Two of these face each other in a waffle head and bake a round waffle at least 160 mm across and 11 mm thick at about 200 °C. Distances run back from the joint plane, which holds the hinge axis 111 mm behind the head's centre. A ring heater, 152 mm outside, 100 mm inside and 8 mm thick, lies with its face 10.5 mm back. Behind it, from 18.5 to 19.5 mm, a plate has a 25 mm central hole with a 5 mm wide slot across it, 51 mm long. A hand knob's 1/4-20 stud comes along the axis to 12 mm from the joint plane; a fitting's head starts 25 mm back. A sprung contact, 17 mm along the slot and 12 mm toward the hinge from the centre, presses on the grid's back: in the lid it earths the grid, in the base it reads the temperature. The heater is earthed and earths either grid through its seat. The housing's rim, 193 mm across, is 5 mm back, with an upstand from 93 to 94.5 mm radius reaching forward to 3.2 mm. Inside, the housing is 182 mm across at the rim and 181.4 mm across 9 mm back. Leaning on the lid puts 140 N on the front edge. Cooks remove it daily for washing; 8,000 a year.

Heat must spread from a ring to the whole face, and 8,000 a year pays for a die, so it is die-cast A380 with a PTFE coat for release. The coat must stay off the back: there it would insulate the heater's seat and the sprung contact, which earth the grid. The face is 178 mm across and its floor 7 mm deep, which gives a pair about 13 to 14 mm of waffle. Studs 6 mm high taper by 22° a side, so both die and waffle let go.

The back is faced flat where the heater seats, since a gap there costs heat. A low ring keeps the heater central to within 1.5 mm.

The hub is tapped 14 mm deep, and the stud engages 12 mm of it. Two ribs on the hub enter the plate's slot. Their gabled tips are 1.2 mm wide, so they catch up to about 5° askew and turn the grid square as the knob draws it in.

A groove in the rim covers the housing's upstand with 0.6 mm all round. The outer lip drips outside it, and the rim never touches the housing, so the clamping force stays on the heater.

The part in FreeCAD (millimetres):

```python
"""Grid."""

import math
import FreeCAD as App
import Part
from FreeCAD import Vector

THIN = 1.0
RIM = 5
WEIR_IN, WEIR_OUT, WEIR_H, RIM_GAP = 93, 94.5, 1.8, 0.6  # an upstand on the rim, under the grid's drip lip
GATE_TRIM = 0.5  # flat on each rim where the gate is ground off
GRID_R, BAKE_R, GRID_FLOOR, GRID_BACK = 97, 89, 7, 10.5
GRID_RIM = RIM - RIM_GAP  # clear of the shell, so that the knob draws the grid onto the heater
GRID_FACE = 0.6  # behind the pivot's plane, so that the rims meet at the front and steam leaves at the back
STUD_FIRST, STUD_PITCH, STUD_BASE, STUD_DRAFT, STUD_H, FIELD_R = 9.6, 11.8, 10.2, 22, 6, 85.5
PANEL_L, PANEL_W, PANEL_H, TILE, TILE_PITCH = 100, 29, 3, 12, 16
HUB_Z, HUB_FLOOR, HUB_KEY_R, HUB_KEY_W, HUB_KEY_TIP = 24, 10, 22, 4.4, 1.2
SEAT_OUT = 87.5
HEATER_ID = 100
HEATER_T = 8
PLATE_Z = GRID_BACK + HEATER_T
PLATE_TOP = PLATE_Z + THIN
UNC = 6.35

ORIGIN, X, Z = Vector(0, 0, 0), Vector(1, 0, 0), Vector(0, 0, 1)


def turned(*outline):
    """A round piece about z from its half section."""
    points = [Vector(r, 0, z) for r, z in outline]
    return Part.Face(Part.makePolygon(points + points[:1])).revolve(ORIGIN, Z, 360)


def drafted_block(length, width, height, draft_x, draft_y):
    """A block centred on z = 0 that narrows upwards, with its own draft along x and y."""
    x, y = length / 2, width / 2
    x2 = x - height * math.tan(math.radians(draft_x))
    y2 = y - height * math.tan(math.radians(draft_y))
    # a wedge narrows along its y, so it is stood up
    return Part.makeWedge(-x, 0, -y, -y2, -x2, x, height, y, y2, x2).rotated(ORIGIN, X, 90)


def waffle_studs():
    """They stand on z = 0; the outer ones are cut back to a circle."""
    rows = [side * (STUD_FIRST + k * STUD_PITCH) for side in (-1, 1) for k in range(7)]
    places = [(x, y) for x in rows for y in rows
              if math.hypot(x, y) < BAKE_R + 1 and (abs(x) > PANEL_L / 2 or abs(y) > PANEL_W / 2)]
    stud = drafted_block(STUD_BASE, STUD_BASE, STUD_H, STUD_DRAFT, STUD_DRAFT)
    corners = [e for e in stud.Edges if abs(e.Vertexes[0].Z - e.Vertexes[1].Z) > 1]
    stud = stud.makeChamfer(0.9, corners)
    studs = Part.makeCompound([stud.translated(Vector(x, y, 0)) for x, y in places])
    return studs.common(Part.makeCone(FIELD_R, FIELD_R - 2.5, STUD_H + 1))


def letter_tile():
    """A tile's pocket, down from z = 0, with rounded corners."""
    length, width, depth, draft, radius = TILE + 1, TILE - 1.5, 1.5, 22, 1.2
    x, y = length / 2 - radius, width / 2 - radius
    floor_radius = radius - depth * math.tan(math.radians(draft))
    corners = []
    for k, (cx, cy) in enumerate(((x, y), (-x, y), (-x, -y), (x, -y))):
        corner = Part.makeCone(radius, floor_radius, depth, ORIGIN, Z, 90)
        corners.append(corner.rotated(ORIGIN, Z, 90 * k).translated(Vector(cx, cy, 0)))
    tile = drafted_block(length, 2 * y, depth, draft, 0).multiFuse(
        [drafted_block(2 * x, width, depth, 0, draft)] + corners
    )
    return tile.removeSplitter().rotated(ORIGIN, X, 180)


def waffle_ribs():
    """The ribs that quarter the waffle and the centre panel, standing on z = 0."""
    ribs = []
    for start, turn in ((PANEL_L / 2, 0), (PANEL_W / 2, 90)):
        length = BAKE_R + 4 - start
        rib = drafted_block(length, 6.6, STUD_H, 21, 21).translated(Vector(start - 1 + length / 2, 0, 0))
        ribs += [rib.rotated(ORIGIN, Z, turn), rib.rotated(ORIGIN, Z, turn + 180)]
    ribs = Part.makeCompound(ribs).common(Part.makeCylinder(BAKE_R + 1, STUD_H))
    ribs = ribs.fuse(drafted_block(PANEL_L + 1, PANEL_W + 1, PANEL_H, 22, 22))

    # the letters' tiles, left blank
    tile = letter_tile()
    tiles = []
    for count, y in ((5, 6.4), (6, -6.4)):
        for k in range(count):
            tiles.append(tile.translated(Vector((k - (count - 1) / 2) * TILE_PITCH, y, PANEL_H)))
    return ribs.cut(tiles)


def hub_keys():
    """Two gabled ribs find the plate's keyhole and turn the grid square as the knob draws it in"""
    half, tip = HUB_KEY_W / 2, HUB_KEY_TIP / 2
    side = [(half + 0.45, GRID_BACK), (half, PLATE_TOP), (tip, HUB_Z - 0.5)]
    outline = side + [(-y, z) for y, z in reversed(side)]
    points = [Vector(-HUB_KEY_R - 1, y, z) for y, z in outline]
    keys = Part.Face(Part.makePolygon(points + points[:1])).extrude(Vector(2 * (HUB_KEY_R + 1), 0, 0))
    return keys.common(
        turned((0, GRID_BACK), (HUB_KEY_R + 0.5, GRID_BACK), (HUB_KEY_R - 0.3, HUB_Z), (0, HUB_Z))
    )


def grid_casting():
    """As cast, but for the stock on the heater's seat."""
    ring, groove = HEATER_ID / 2 - 1.5, GRID_RIM - WEIR_H
    body = turned((0, GRID_FLOOR), (FIELD_R + 1.5, GRID_FLOOR), (BAKE_R - 0.4, 2.5), (BAKE_R, GRID_FACE), (GRID_R - 0.2, GRID_FACE),
                  (GRID_R, GRID_RIM), (WEIR_OUT + RIM_GAP, GRID_RIM), (WEIR_OUT + RIM_GAP - 0.15, groove),
                  (WEIR_IN - RIM_GAP + 0.15, groove), (WEIR_IN - RIM_GAP, GRID_RIM),
                  (BAKE_R + 1.6, GRID_RIM), (BAKE_R + 1.3, 8), (SEAT_OUT, GRID_BACK), (0, GRID_BACK))
    body = body.cut(Part.makeBox(5, 60, 60, Vector(GRID_R - GATE_TRIM, -30, -30)))

    # ribs, the ring that centres the heater, and the hub
    back = Vector(0, 0, GRID_BACK)
    inner = [
        drafted_block(2 * ring - 3, 3, 2.5, 8, 8).translated(back),
        drafted_block(3, 2 * ring - 3, 2.5, 8, 8).translated(back),
        turned((ring - 3, GRID_BACK), (ring, GRID_BACK), (ring - 0.4, GRID_BACK + 2.5), (ring - 2.6, GRID_BACK + 2.5)),
        turned((0, GRID_BACK), (7.8, GRID_BACK), (7, HUB_Z), (0, HUB_Z)),
        hub_keys(),
    ]
    body = body.multiFuse(inner).removeSplitter()
    feet = [e for e in body.Edges if abs(e.CenterOfMass.z - GRID_BACK) < 1e-4 and e.Length < 400]
    body = body.makeFillet(0.8, feet)
    for waffle in (waffle_ribs(), waffle_studs()):
        body = body.fuse(waffle.rotated(ORIGIN, X, 180).translated(Vector(0, 0, GRID_FLOOR)))
    return body


result = grid_casting().cut(
    turned((0, HUB_Z), (0, HUB_FLOOR - 3.5), (2.55, HUB_FLOOR - 2), (2.55, HUB_FLOOR), (UNC / 2, HUB_FLOOR),
           (UNC / 2, HUB_Z))
)
Part.show(result)
```
